Gearcase at the end of a drone's arm, where an arm shaft along x drives an upright rotor mast on z. Datum: the crossing of the axes, mm.
- Arm: 25 mm tube from x=19.5 outward. A bearing cartridge's 25 mm flange fills x=16.5 to 19.5 and needs a stop. An M3 lock screw enters from +y at x=29, through the tube into the cartridge.
- Mast: 8 mm, upper bearing 8 x 16 x 5 at z=16.5 to 21.5, put in from below.
- Mitre gears 21.4 across: the mast's also from below, the arm's along x with the cartridge.
- Bottom cover: flat face at z=-20, 23 mm spigot, four M3 at (±11,±11).
- Pitch lever: turns on two M2.5 shoulder screws at x=26, z=39, against faces 24 apart.
- A control ring, 24 wide, slides on the mast down to z=31.
- Loads: 51 N lift, 3.5 N m bending at the mast, 2.0 N m twist about the arm.
- 80 a year.

Gears, mast, arm and lever all take their positions from this piece, so it is milled from one block of 6061-T6 and anodised.

A 23 mm bore from below takes the mast's gear and ends in the bearing's 15.99 mm seat. A lip with a 14 mm opening above the seat holds the bearing against the lift. The foot is 29 mm square for the cover's screws; above it the back is rounded to 26 mm to save weight.

The arm's bore ends in a shoulder at x=16.5, whose 22.5 mm opening lets the arm's gear in. Its clamp is 28 mm outside, slit 2.5 mm wide underneath and drawn together by one M3 screw through two ears. If the clamp slipped, the twist would put 2.0 / 0.0125 = 160 N on the lock screw, about 32 MPa.

Two lugs, 4.5 mm thick, carry the lever. The boss round the mast ends at z=23, 8 mm below the ring's lowest place.

CAD program (build123d, mm):

```python
"""Tip case."""

import math
from build123d import *

EDGE = 0.3  # lead-in on turned pieces and bores
TIGHT = 0.01  # an N7 seat is so much under its bearing
COARSE = {2.5: 0.45, 3: 0.5, 4: 0.7, 5: 0.8, 6: 1}
CLEAR = {2.5: 2.7, 3: 3.4, 4: 4.5, 5: 5.5}
DRILL_POINT = 140
BEARINGS = {"685": (5, 11, 5), "686": (6, 13, 5), "688": (8, 16, 5), "698": (8, 19, 6), "6700": (10, 15, 4), "6900": (10, 22, 6)}
SHIM = 0.5
ROOF = 23
MITRE_BACK = 16
SEAT = MITRE_BACK + SHIM
SEAT_END = SEAT + 5
CASE = 29
CASE_BOTTOM = -20
CASE_ROOM = 23
CASE_THROAT = 22.5
CASE_SCREW = 11
CASE_FOOT, CASE_ROUND, CASE_SHOULDER, CASE_BOSS = -13, 26, 18, 20
CLAMP_D, CLAMP_END, CLAMP_EARS, CLAMP_SLIT, SLIT_START, CLAMP_SCREW = 28, 42, 13, 2.5, 20, (35, -17)
EARS_START = 30  # where the clamp's ears begin
LOCK_X, LOCK_PAD = 29, 6
TUBE_D = 25
RING_Z = 39
RING_HALF = 12
LEVER_X = 26
LUG_W, LUG_T, LUG_TOP = 8, 4.5, RING_Z + 3


def sin(degrees):
    return math.sin(math.radians(degrees))


def cos(degrees):
    return math.cos(math.radians(degrees))


def polar(r, angle):
    return r * cos(angle), r * sin(angle)


def swung(points, angle):
    return [(x * cos(angle) - y * sin(angle), x * sin(angle) + y * cos(angle)) for x, y in points]


def facing(at, way):
    return Location(Plane(at, z_dir=way))


def barrel(d, start, end, mode=Mode.ADD):
    run = Vector(end) - Vector(start)
    with Locations(facing(start, run)):
        Cylinder(d / 2, run.length, align=(Align.CENTER, Align.CENTER, Align.MIN), mode=mode)


def bore(d, start, end):
    barrel(d, start, end, Mode.SUBTRACT)


def block(xs, ys, zs, mode=Mode.ADD):
    with Locations((min(xs), min(ys), min(zs))):
        Box(abs(xs[1] - xs[0]), abs(ys[1] - ys[0]), abs(zs[1] - zs[0]), align=Align.MIN, mode=mode)


def holes(d, points, z0, z1):
    if points:
        with Locations(*[(x, y, (z0 + z1) / 2) for x, y in points]):
            Cylinder(d / 2, abs(z1 - z0), mode=Mode.SUBTRACT)


def point_of(d):
    return d / 2 * cos(DRILL_POINT / 2) / sin(DRILL_POINT / 2)


def core_of(size):
    return round(size - COARSE[size], 2)


def blind(d, at, way, depth, drill, deeper):
    """A hole finished to d and depth, in a drilled hole that goes a little deeper and ends in the drill's point."""
    end = depth + deeper
    cut = [(0, 0), (d / 2, 0), (d / 2, depth), (drill / 2, depth), (drill / 2, end), (0, end + point_of(drill))]
    add(facing(at, way) * Solid.revolve(Face(Wire.make_polygon([(r, 0, z) for r, z in cut])), 360, Axis.Z), mode=Mode.SUBTRACT)


def tapped(size, at, way, depth):
    blind(size, at, way, depth, core_of(size), 3 * COARSE[size])


def lead_in(d, at, way):
    with Locations(facing(at, way)):
        Cone(d / 2 + EDGE, d / 2 - EDGE, 2 * EDGE, align=(Align.CENTER, Align.CENTER, Align.MIN), mode=Mode.SUBTRACT)


CASE_SCREWS = [(x, y) for x in (-CASE_SCREW, CASE_SCREW) for y in (-CASE_SCREW, CASE_SCREW)]


def both(points):
    return [*points, *swung(points, 180)]


lugs = True

seat, half = BEARINGS["688"][1], CASE / 2
with BuildPart() as case:
    with BuildSketch(Plane.XY.offset(CASE_BOTTOM)):
        Rectangle(CASE, CASE)
    extrude(amount=CASE_FOOT - CASE_BOTTOM)
    fillet(case.edges().filter_by(Axis.Z).group_by(Axis.X)[0], half - CASE_SCREW)
    with BuildSketch(Plane.XY.offset(CASE_FOOT)):
        Circle(CASE_ROUND / 2)
        Polygon((0, -CASE_ROUND / 2), (half / 2, -half), (half, -half), (half, half), (half / 2, half), (0, CASE_ROUND / 2), align=None)
    extrude(amount=(CASE_SHOULDER if lugs else ROOF) - CASE_FOOT)
    barrel(CASE_BOSS, (0, 0, CASE_SHOULDER), (0, 0, ROOF))
    with BuildSketch(Plane.YZ.offset(half)) as clamp:
        Circle(CLAMP_D / 2)
        Polygon(*both([polar(CLAMP_D / 2, -30), (half, -LOCK_PAD / 2), (half, LOCK_PAD / 2), polar(CLAMP_D / 2, 30)]), align=None)
        Rectangle(CLAMP_EARS, -CASE_BOTTOM, align=(Align.CENTER, Align.MAX))
        fillet([v for v in clamp.vertices() if abs(abs(v.X) - CLAMP_EARS / 2) < 1e-6 and v.Y > CASE_BOTTOM + 1], 3.1)
    extrude(amount=CLAMP_END - half)
    block((half, EARS_START), (-half, half), (CASE_BOTTOM, -CLAMP_D / 2), Mode.SUBTRACT)
    if lugs:
        with BuildSketch(Plane.YZ.offset(half)):
            side = [(half, LOCK_PAD / 2), (RING_HALF, RING_HALF), (RING_HALF, LUG_TOP)]
            Polygon(*side, *[(-y, z) for y, z in side[::-1]], align=None)
            SlotCenterPoint((0, LUG_TOP), (0, ROOF), 2 * (RING_HALF - LUG_T), mode=Mode.SUBTRACT)
        extrude(amount=LEVER_X + LUG_W / 2 - half)
        block((half, LEVER_X - LUG_W / 2), (-half, half), (CASE_SHOULDER, LUG_TOP), Mode.SUBTRACT)
        bore(2.5, (LEVER_X, -half, RING_Z), (LEVER_X, half, RING_Z))
    for d, z0, z1 in ((CASE_ROOM, CASE_BOTTOM, SEAT), (seat - TIGHT, SEAT, SEAT_END), (seat - 2, SEAT_END, ROOF)):
        holes(d, [(0, 0)], z0, z1)
    bore(CASE_THROAT, (4, 0, 0), (SEAT, 0, 0))
    bore(TUBE_D, (SEAT, 0, 0), (CLAMP_END, 0, 0))
    with BuildSketch(Plane.XY.offset(CASE_BOTTOM)):
        with Locations((CLAMP_END, 0)):
            SlotCenterToCenter(2 * (CLAMP_END - SLIT_START), CLAMP_SLIT)
    extrude(amount=9, mode=Mode.SUBTRACT)
    x, z = CLAMP_SCREW
    bore(CLEAR[3], (x, 0, z), (x, CLAMP_EARS / 2, z))
    bore(3, (x, 0, z), (x, -CLAMP_EARS / 2, z))
    bore(CLEAR[3], (LOCK_X, 0, 0), (LOCK_X, half, 0))
    holes(3, CASE_SCREWS[:2], CASE_BOTTOM, CASE_FOOT)
    for at in CASE_SCREWS[2:]:
        tapped(3, (*at, CASE_BOTTOM), (0, 0, 1), 7)
        if not lugs:
            tapped(3, (*at, ROOF), (0, 0, -1), 7.5)
    lead_in(CASE_ROOM, (0, 0, CASE_BOTTOM), (0, 0, 1))
    lead_in(seat, (0, 0, SEAT), (0, 0, 1))
    lead_in(TUBE_D, (CLAMP_END, 0, 0), (-1, 0, 0))

result = case.part
```
